A vacuum port on a piece of laboratory glassware is sealed by one ring, and that ring is yours.

It sits between the port's flat glass end and a plastic flange, which stand 1.2 mm apart when the screw cap is tight. On the glass, the flat zone runs from 9.5 to 11.9 mm in diameter, with rounded edges on both sides. Inside, the ring rides on a 7.8 mm seat; to get there it passes an 8.1 mm spigot whose end tapers to 7.1 mm. It must stay on the seat when the port is opened. Outside, a smooth wall 12.2 mm across surrounds it, starting 0.5 mm from the glass.

The cap advances 2.5 mm a turn and has no other stop, so the ring must halt it soon after the working position. Full vacuum acts from within, with water, ethanol and acetone vapour, and steam at 121 °C. Yearly need: 3,000.

Silicone of 70 Shore A stands the steam and the vapour, and springs back after each opening. A flat ring is enough, cut in one stroke from 1.5 mm strip by two tube punches, one inside the other.

At 1.5 mm free thickness the 1.2 mm gap squeezes it by 20 percent. The 7.5 mm hole slips onto the spigot's tapered end, stretches 8 percent over the spigot and stays 4 percent stretched on its seat, so the ring does not fall off.

The outside is 11 mm. When centred, that covers 0.75 mm of the flat glass all round and leaves 0.6 mm to the outer wall for the rubber to spread. The ring's 76 mm³ fills the 69 mm² between seat and wall at 1.1 mm thickness. Rounded glass edges and the gap between glass and wall delay this a little; then the torque should rise and stop the cap, which is to be tested. The web of 1.75 mm is wider than it is thick, so the ring lies flat.

The part in FreeCAD (millimetres):

```python
"""Gasket."""

import FreeCAD as App
import Part
from FreeCAD import Vector

GASKET_D = 11
GASKET_BORE = 7.5
GASKET_T = 1.5

gasket = Part.makeCylinder(GASKET_D / 2, GASKET_T)
gasket = gasket.cut(Part.makeCylinder(GASKET_BORE / 2, GASKET_T))

result = gasket
Part.show(result)
```
